Datum for this worm shaft is the point nearest the wheel's axis; x runs along the shaft. It drives the bronze wheel of a valve actuator: 40 teeth, module 2.5, right hand, helix 4.8°, 100.35 pitch diameter, centres 65.2 mm apart.

Two 6304 bearings (20 bore, 15 wide) start at x = −57 and x = 90. A spur gear, 16 wide with a 14 mm bore and a 5 mm key, sits at x = −100 and is held by a circlip. The motor's face is at x = −115.5.

When the wheel stalls, the shaft moves up to 3 mm either way against springs, with up to 4.6 kN. A 4 mm pin at x = 76, reaching to 14 mm from the axis, must follow that movement while the shaft turns at 930 rpm. The wheel can't drive the shaft back. On assembly the wheel is already in place, and the shaft comes in from +x, gear end first. Oil bath; 300 a year.

The centres leave a pitch diameter of 30 mm for the worm. One start with a lead of 7.88 mm gives a lead angle of 4.8°, small enough to lock against the wheel.

The shaft is entered past the wheel, so it has to be screwed through the teeth. The thread therefore runs out fully towards the gear's end, where everything beyond it is slimmer. At the other end it stops in a neck 23 mm in diameter and 14 wide.

Thrust of 4.6 kN passes to the bearings through shoulders of 29 mm beside the 20.01 mm seats. At x = 76 a groove 4.1 wide, with a 26 mm root, takes the pin with 0.1 mm of play and 1 mm of room at its tip.

The shaft is turned from 42CrMo4. Then it is nitrided, since thread and groove both slide under load, and ground. The gear's seat is 14 mm, with a keyway and a circlip groove. The end stays 1 mm off the motor's face when the shaft floats fully.

CAD program (CadQuery, mm):

```python
"""Worm shaft, drawn along z from the brief's datum: z here is the brief's x."""

from math import cos, pi, radians, tan
import cadquery as cq

MODULE = 2.5
HELIX = 4.8
WORM_D = 30
WORM_END = 22
GEAR_W = 16
GEAR_X = -100
BEARING_X = (-57, 90)
BEARING_BORE = 20
BEARING_SEAT = 20.01
BEARING_W = 15
TORQUE_X = 76
WORM_LEAD = pi * MODULE / cos(radians(HELIX))


def turned(outside):
    """A solid about z. The profile rises, as (diameter, height)."""
    outline = [(0, outside[0][1]), *outside, (0, outside[-1][1])]
    return cq.Workplane("XZ").polyline([(d / 2, z) for d, z in outline]).close().revolve(360, (0, 0), (0, 1))


def plain(d, start, end):
    return [(d, start), (d, end)]


def groove(face_d, root_d, z, width):
    return cq.Workplane("XY", origin=(0, 0, z - width / 2)).circle(face_d / 2).circle(root_d / 2).extrude(width)


def worm_groove(d, module):
    """Outside, root, root width and included angle of a worm's groove."""
    return d + 2 * module, d - 2.5 * module, round(module * (pi / 2 - 2.5 * tan(radians(20))), 2), 40


def helix(outside, root, width, angle, lead, turns):
    """The given turns of a groove that crosses +x at z = 0."""
    mouth = width / 2 + abs(outside + 0.6 - root) / 2 * tan(radians(angle / 2))
    turn = (
        cq.Workplane("XZ")
        .polyline([(root / 2, -width / 2), (outside / 2 + 0.3, -mouth), (outside / 2 + 0.3, mouth), (root / 2, width / 2)])
        .close()
        .sweep(cq.Wire.makeHelix(lead, lead, root / 2), isFrenet=True)
    )
    return [turn.translate((0, 0, k * lead)) for k in turns]


GEAR_BORE = 14
CRANK_D = 4
CRANK_PLAY = 0.1
GEAR_END = GEAR_X - GEAR_W / 2
WORM_GROOVE = worm_groove(WORM_D, MODULE)
WORM_SHAFT = [
    (GEAR_BORE - 1, GEAR_END - 3.5),
    *plain(GEAR_BORE, GEAR_END - 3, GEAR_END + GEAR_W),
    *plain(BEARING_BORE - 1, GEAR_END + GEAR_W, BEARING_X[0]),
    *plain(BEARING_SEAT, BEARING_X[0] + 0.5, BEARING_X[0] + BEARING_W),
    (29, BEARING_X[0] + BEARING_W),
    *plain(WORM_GROOVE[0], BEARING_X[0] + BEARING_W + 3, BEARING_X[1] - 3),
    (29, BEARING_X[1]),
    *plain(BEARING_SEAT, BEARING_X[1], BEARING_X[1] + BEARING_W - 0.5),
    (BEARING_BORE - 1, BEARING_X[1] + BEARING_W),
]
WORM_NECKS = [
    (WORM_GROOVE[0], WORM_GROOVE[1] - 0.75, WORM_END + 7, 14),
    (WORM_GROOVE[0], 26, TORQUE_X, CRANK_D + CRANK_PLAY),
]
WORM_TURNS = range(-7, 3)

shaft = turned(WORM_SHAFT)
for neck in WORM_NECKS:
    shaft = shaft.cut(groove(*neck))
shaft = shaft.cut(groove(GEAR_BORE, 13.4, GEAR_END - 0.55, 1.1))

key = cq.Workplane("YZ", origin=(GEAR_BORE / 2 - 3, 0, GEAR_X)).slot2D(12, 5, 90).extrude(5)
shaft = shaft.cut(key)

for turn in helix(*WORM_GROOVE, WORM_LEAD, WORM_TURNS):
    shaft = shaft.cut(turn.translate((0, 0, WORM_LEAD / 2)))

result = shaft
```
